On a robot arm, each hard stop of shoulder and elbow is a steel sleeve that folds in a crash and is then replaced; this small piece holds the sleeve on the arm. It stands on a flat aluminium face with an M6 thread 12 mm deep, which shouldn't bear more than about 150 MPa. The sleeve's open end has a 14 mm bore and is 17 or 18 mm outside, and it pushes straight down with up to 30 kN. Inside, the shorter sleeve is 22 mm deep and folds by 11 mm, so nothing may stand higher than 11 mm above the sleeve's open end. Each arm has four, which makes 1,200 a year, in splashed and dusty rooms.

Under the sleeve's rim the pressure is high: 30 kN on 100 mm² is 300 MPa, too much for the aluminium. A C45 collar, 18 mm across and 3 mm thick, takes the rim and spreads the force over its whole foot of 220 mm², about 136 MPa.

A spigot of Ø13.9, 4 mm high, centres either sleeve and leaves 0.05 mm all round for retaining compound. The bond only keeps the sleeve on, because the collar takes the blow.

An M6 socket screw passes through the 6.6 mm bore. Its head stands on the spigot and ends 10 mm above the collar, 1 mm below the limit, so the folding sleeve doesn't strike it. The shape is round throughout, so it is turned from bar in one go and zinc plated. One seat suits both sleeves.

The part in CadQuery (millimetres):

```python
"""Stop seat."""

import cadquery as cq

CLEAR = {3: 3.4, 4: 4.5, 5: 5.5, 6: 6.6, 8: 9, 10: 11, 12: 13.5, 14: 15.5}  # ISO 273, medium
LEAD = 0.6  # lead-in chamfer
WIDE_PLAY = 0.05

STOP_BORE = 14
STOP_COLLAR_D, STOP_COLLAR, STOP_SPIGOT = 18, 3, 4  # the seat on which it is bonded

seat = (
    cq.Workplane("XY")
    .circle(STOP_COLLAR_D / 2)
    .extrude(STOP_COLLAR)
    .faces(">Z")
    .workplane()
    .circle(STOP_BORE / 2 - WIDE_PLAY)
    .extrude(STOP_SPIGOT)
    .faces(">Z")
    .edges()
    .chamfer(LEAD)
    .faces(">Z")
    .workplane()
    .hole(CLEAR[6])
)

result = seat
```
